Four legs carry the upper shell of a vehicle's cabinet, about 20 kg with its fittings, and hold it just clear of an acrylic light band that must bear no weight; that makes 400 a year, for dry halls. Each stands on a flat steel tab, the datum, and shares one M6 screw with it, 24 mm in from the common inner face of skirt, band and shell; the shell's 1.5 mm sheet begins 77 mm above the tab. Ledges behind the skirt leave a gap 38 mm wide for the leg, and a frame pad starts 40 mm in from the skin.

The load comes down the skin and has to end on the tab, so the leg is a plain angle. It is 2 mm DC01, laser-cut and folded once, and can be welded to the shell.

The upright is 120 mm high. It passes behind skirt and band and overlaps the shell by 120 − 77 = 43 mm, which gives length for the weld. The shell's weight, about 50 N a leg, then goes straight down to the foot, and the band stays free.

At 30 mm wide, the leg has 8 mm to spare in the gap between the ledges. The foot runs 35 mm in, which keeps it 5 mm off the frame pad. Its 6.6 mm hole gives the M6 screw a little play to line up the shell.

The part in FreeCAD (millimetres):

```python
"""Shell leg."""

import math
import FreeCAD as App
import Part
from FreeCAD import Vector

BRACKET_T = 2
TAB_W = 30
TAB_FOOT = 35
TAB_HOLE = 24
FREE = {2: 2.4, 3: 3.4, 4: 4.5, 5: 5.5, 6: 6.6, 8: 9, 10: 11}

rise = 120

inner = BRACKET_T
outer = inner + BRACKET_T
y = -TAB_W / 2
bend = Vector(-outer, y, outer)  # centre of both bend radii
diagonal = Vector(math.sqrt(0.5), 0, -math.sqrt(0.5))

p1 = Vector(-TAB_FOOT, y, 0)
p2 = Vector(-outer, y, 0)
p3 = Vector(0, y, outer)
p4 = Vector(0, y, rise)
p5 = Vector(-BRACKET_T, y, rise)
p6 = Vector(-BRACKET_T, y, outer)
p7 = Vector(-outer, y, BRACKET_T)
p8 = Vector(-TAB_FOOT, y, BRACKET_T)

profile = Part.Wire([
    Part.LineSegment(p1, p2).toShape(),
    Part.Arc(p2, bend + diagonal * outer, p3).toShape(),
    Part.LineSegment(p3, p4).toShape(),
    Part.LineSegment(p4, p5).toShape(),
    Part.LineSegment(p5, p6).toShape(),
    Part.Arc(p6, bend + diagonal * inner, p7).toShape(),
    Part.LineSegment(p7, p8).toShape(),
    Part.LineSegment(p8, p1).toShape(),
])
part = Part.Face(profile).extrude(Vector(0, TAB_W, 0))

hole = Part.makeCylinder(FREE[6] / 2, BRACKET_T + 2, Vector(-TAB_HOLE, 0, -1))
result = part.cut(hole)
Part.show(result)
```
